Each module of our kiosk substation stands on a steel frame over a cable pit. Please design the crosswise members of that frame.

- The two long side members are 100 mm high and turn flat faces toward each other, 2110 mm apart. Top and underside of the frame must be flush.
- Floor plates 4 mm thick lie on top. They meet 1650 and 3150 mm from the module's front, and there both plates need a seat on one member.
- The worst load is the transformer, about 460 kg with oil. Its four feet stand over two members, 274 and 824 mm to one side of the module's middle, with 1.13 kN on each foot. The crane lifts the module with the transformer in it.
- The frame stands outdoors at -45 to +40 °C, with damp air from the pit.

We need seven for each module, 840 a year.

The member has to fill a 100 mm high frame, seat two floor plates and carry a transformer off centre. Rolled channel 100 x 45 x 5 in S235 does this with one saw cut at each end. The side members offer flat faces, so the ends are cut square at 2110 mm and welded without notches.

The 45 mm flange gives each floor plate 22.5 mm of seat where two of them meet.

With feet 1329 and 1879 mm from the far end, that end carries 1130 x (781 + 231) / 2110 = 542 N. The bending moment under the first foot is 542 x 1.329 = 720 N m. The section modulus is 26.4 cm³, so the stress is 27 MPa, far below the 235 MPa yield.

The channel has no holes. It is powder coated with the finished housing, so the coating also covers the welds.

The part in build123d (millimetres):

```python
"""Cross member."""

from build123d import *

MODULE_W = 2200
HALF_W = MODULE_W / 2
BASE_H, BASE_FLANGE, BASE_WALL = 100, 45, 5
BASE_WEB_X = HALF_W - BASE_FLANGE
CUT = Mode.SUBTRACT


def block(x0, x1, y0, y1, z0, z1, mode=Mode.ADD):
    with Locations(((x0 + x1) / 2, (y0 + y1) / 2, (z0 + z1) / 2)):
        Box(abs(x1 - x0), abs(y1 - y0), abs(z1 - z0), mode=mode)


def channel(height, flange, wall, length):
    """Rolled channel along X, centred; its back at y = 0, its flanges toward +y."""
    block(-length / 2, length / 2, 0, flange, -height / 2, height / 2)
    block(-length / 2, length / 2, wall, flange, wall - height / 2, height / 2 - wall, CUT)


with BuildPart() as part:
    channel(BASE_H, BASE_FLANGE, BASE_WALL, 2 * BASE_WEB_X)

result = part.part
```
